The coil of a linear motor needs a backbone that passes its thrust, 298 N at peak, to the moving machine. Measure from its mounting face, at mid-height and at the middle one of the mount's five screws.

- **Mount:** a flat face with five M4 screws at mid-height, 40 mm apart, and a ledge 9 mm below mid-height. The tighter of two mounts leaves 18.5 mm of height.
- **Magnet track:** its mouth is 20 mm in front of the face.
- **Fin:** windings in epoxy, 10 mm thick, starting 11 mm in front.
- **Circuit board:** 1.6 mm thick, from 2 to 17.6 mm in front, underside 5 mm above mid-height. Two M3 screws, 8 mm in front at ±54 mm, hold it on 1 mm washers and earth the backbone. It has ten 5.6 mm holes on the same line, 18 mm apart. It runs from −97.6 to 118.5 mm, where a connector's pins stand 2 mm out below. From 99.5 mm on, a tab under the connector reaches back to 4.5 mm behind the face.

Epoxy is cast round the windings and the board, but only underneath at the connector. The windings give off 3 × 0.54 Ω × (4.4 A)² = 31 W. Yearly need: 80.

Heat and earthing decide the material. Aluminium 6061 leads heat from the windings to the mount, and it stays bare because anodising would insulate the earthing screws. At 80 a year it is milled from bar.

The body is 15 × 18 × 198 mm, which fits the mount's 18.5 mm and stays 5 mm outside the magnet track.

- **Channel:** 5 mm deep, for the board. Washer, board and screw head stack to 4.25 mm, so epoxy covers them below the rim.
- **Bosses:** ten, 5 mm across, rise through the board's holes and key the epoxy against the thrust.
- **Rebate:** the front is cut back 4 mm to take the fin's root.
- **Mounting threads:** M4, 7.5 mm deep. Their core holes stop 1.4 mm short of the rebate, so no epoxy gets in.
- **Nose:** the bar runs on for 20 mm under the connector, with its top 3 mm below the board. That leaves 1 mm of epoxy between the live pins and earthed metal.

The model, in build123d:

```python
"""Coil bar."""

from build123d import *

DOWN = (0, 0, -1)
RIGHT = (1, 0, 0)
PITCH = {3: 0.5, 4: 0.7, 5: 0.8, 6: 1, 8: 1.25, 10: 1.5, 12: 1.75}
COIL_L = 198
COIL_HEAD = 18
COIL_BAR_W = 15
COIL_CHANNEL, COIL_CHANNEL_R, COIL_WALL = 5, 2.5, 1.2
COIL_BOSSES, COIL_BOSS_PITCH, COIL_BOSS_D, COIL_BOSS_X = 10, 18, 5, 8
FIN_T = 10
FIN_ROOT = 11
COIL_BOSS_YS = [COIL_BOSS_PITCH * (k - (COIL_BOSSES - 1) / 2) for k in range(COIL_BOSSES)]
BOARD_SCREWS = (-54, 54)
WASHER_T = 1
BOARD_Z = COIL_HEAD / 2 - COIL_CHANNEL + WASHER_T
COIL_SCREWS, COIL_THREAD = (-80, -40, 0, 40, 80), 7.5
NOSE_L = 20
NOSE_TOP = 2


def facing(point, way):
    """A place whose z axis points along way."""
    return Location(Plane(point, z_dir=way))


def block(xs, ys, zs, mode=Mode.ADD):
    with Locations((sum(xs) / 2, sum(ys) / 2, sum(zs) / 2)):
        Box(abs(xs[1] - xs[0]), abs(ys[1] - ys[0]), abs(zs[1] - zs[0]), mode=mode)


def step_drill(*steps):
    """The room of a stepped hole along +z, from (diameter, depth) of each step, the widest first."""
    corners, z = [(0, 0, 0)], 0
    for d, depth in steps:
        corners += [(d / 2, 0, z), (d / 2, 0, depth)]
        z = depth
    return Solid.revolve(Face(Wire.make_polygon([*corners, (0, 0, z)])), 360, Axis.Z)


def stepped(mouths, way, *steps):
    with Locations(*[facing(mouth, way) for mouth in mouths]):
        add(step_drill(*steps), mode=Mode.SUBTRACT)


def tapped(mouths, way, size, depth):
    """The core hole goes three pitches past the thread."""
    stepped(mouths, way, (size, depth), (size - PITCH[size], depth + 3 * PITCH[size]))


def coil_channel(hand):
    """The room on top of the bar in which the board lies, open toward the header; its bosses key the potting."""
    with BuildSketch(Plane.XY.offset(COIL_HEAD / 2)) as channel:
        with Locations((COIL_BAR_W, hand * NOSE_L / 2)):
            RectangleRounded(2 * (COIL_BAR_W - COIL_WALL), COIL_L + NOSE_L - 2 * COIL_WALL, COIL_CHANNEL_R)
        Rectangle(2 * COIL_BAR_W, COIL_L, mode=Mode.INTERSECT)
        with Locations(*[(COIL_BOSS_X, y) for y in COIL_BOSS_YS]):
            Circle(COIL_BOSS_D / 2, mode=Mode.SUBTRACT)
    return channel.sketch


def nose_span(hand):
    return hand * COIL_L / 2, hand * (COIL_L / 2 + NOSE_L)


def rebate_span(hand):
    return -hand * COIL_L / 2, hand * (COIL_L / 2 + NOSE_L)


hand = 1

with BuildPart() as bar:
    Box(COIL_BAR_W, COIL_L, COIL_HEAD, align=(Align.MIN, Align.CENTER, Align.CENTER))
    block((0, COIL_BAR_W), nose_span(hand), (-COIL_HEAD / 2, NOSE_TOP))
    extrude(coil_channel(hand), -COIL_CHANNEL, mode=Mode.SUBTRACT)
    block((FIN_ROOT, COIL_BAR_W), rebate_span(hand), (-FIN_T / 2, COIL_HEAD / 2), Mode.SUBTRACT)
    tapped([(0, y, 0) for y in COIL_SCREWS], RIGHT, 4, COIL_THREAD)
    tapped([(COIL_BOSS_X, y, BOARD_Z - WASHER_T) for y in BOARD_SCREWS], DOWN, 3, 7)

result = bar.part
```
